Four per machine, 80 a year, left and right: the piece at each end of a trough's slide. It carries the tilt pivot and the foot of the tilt cylinder.

Datum is the pivot, a shoulder screw with an M8 thread. All else lies behind and below it:
- guide carrier, M6 threads: 42 behind, 55 and 81 below
- end of a 20 x 40 cross beam, M6 threads: 117 behind, 60 and 80 below; these heads must not stand proud
- cylinder foot, a shoulder screw with an M6 thread: 60 behind, 210 below

The cylinder's line is 22.5 mm off the piece's inner face and pushes with 157 N. The pivot takes 157 N level and up to 157 N upward. Across, there is 12.5 mm between the tilting arm's bush and a fixed bracket. Wet surroundings.

All the connections lie in one plane, so this is a flat plate, laser-cut from 6061, drilled in one jig and anodised. It is 10 mm thick, which fits the 12.5 mm gap and gives the M8 and M6 screws full threads.

The upper part is a broad panel round pivot, guide screws and beam end. Below it, only the cylinder's foot needs support, so the plate narrows to a tail 30 mm wide that ends 15 mm under the foot's hole.

The cylinder pushes 27.5 mm off the plate's middle and bends the tail by 157 x 27.5 = 4,300 N mm. Across the 6 mm hole, 400 mm³ are left, so the stress is 11 MPa.

The beam's two holes are countersunk from both faces. One plate then serves left and right.

The model, in FreeCAD:

```python
"""Slide plate."""

import FreeCAD as App
import Part
from FreeCAD import Vector

SIDES = (-1, 1)
PLATE = 10
BAR_H = 40
END_HOLES = 20
BAR_Y, SLIDE_BAR_Z = -190, 442
LIP_Y, LIP_Z = -73, 512
MINI_Z = 425
MINI_BLOCK_Y = -115
SLIDE_SCREWS = (6, 32)
ROD_SHOULDER = 24
TILT_EYE = 121
ROD_END = 36
CRANK = (-60, -25)
TILT_PINS = TILT_EYE + ROD_SHOULDER + 4 + ROD_END
SLIDE_NOSE, SLIDE_BACK, SLIDE_DEEP, SLIDE_CHIN, SLIDE_TAIL = 14, -130, -105, -20, 30
Z = Vector(0, 0, 1)
CLEAR = {3: 3.4, 4: 4.5, 5: 5.5, 6: 6.6, 8: 9, 10: 11, 16: 18}  # ISO 273 medium; only M16 is 0.5 wider
SUNK_HEAD = 2.24  # ISO 10642: head over thread


def pair(pitch, about=0):
    return (about - pitch / 2, about + pitch / 2)


def through(shape, points, d, thick):
    """Holes through a plate that lies about z = 0."""
    for x, y in points:
        shape = shape.cut(Part.makeCylinder(d / 2, thick, Vector(x, y, -thick / 2), Z))
    return shape


def sunk(shape, points, thread, thick):
    """Holes for ISO 10642 screws; sunk from both faces, so that one plate serves left and right."""
    d, across = CLEAR[thread], SUNK_HEAD * thread
    shape = through(shape, points, d, thick)
    for s in SIDES:
        for x, y in points:
            shape = shape.cut(Part.makeCone(across / 2, d / 2, (across - d) / 2, Vector(x, y, s * thick / 2), Z * -s))
    return shape


def plate(outline, thick, radius):
    """A plate about z = 0, from its corners."""
    points = [Vector(x, y, -thick / 2) for x, y in outline]
    face = Part.Face(Part.makePolygon(points + points[:1]))
    solid = face.extrude(Z * thick)
    corners = [e for e in solid.Edges if e.BoundBox.ZLength > thick / 2]
    return solid.makeFillet(radius, corners)


def make_slide_plate():
    """About the tilt pivot; its tail takes the tilt cylinder's eye."""
    eye = (CRANK[0], CRANK[1] - TILT_PINS)
    (back, front), neck, foot = pair(SLIDE_TAIL, eye[0]), SLIDE_DEEP - SLIDE_TAIL, eye[1] - SLIDE_TAIL / 2
    p = plate([(SLIDE_NOSE, BAR_H / 2), (SLIDE_BACK, BAR_H / 2), (SLIDE_BACK, SLIDE_DEEP), (2 * eye[0] - SLIDE_CHIN, SLIDE_DEEP), (back, neck),
               (back, foot), (front, foot), (front, neck), (SLIDE_CHIN, SLIDE_DEEP), (SLIDE_NOSE, -SLIDE_TAIL)], PLATE, 6)
    p = through(p, [(0, 0)], 8, PLATE)
    p = through(p, [eye], 6, PLATE)
    p = through(p, [(MINI_BLOCK_Y - LIP_Y, MINI_Z + z - LIP_Z) for z in SLIDE_SCREWS], CLEAR[6], PLATE)
    p = sunk(p, [(BAR_Y - LIP_Y, z - LIP_Z) for z in pair(END_HOLES, SLIDE_BAR_Z)], 6, PLATE)
    return p


result = make_slide_plate()
Part.show(result)
```
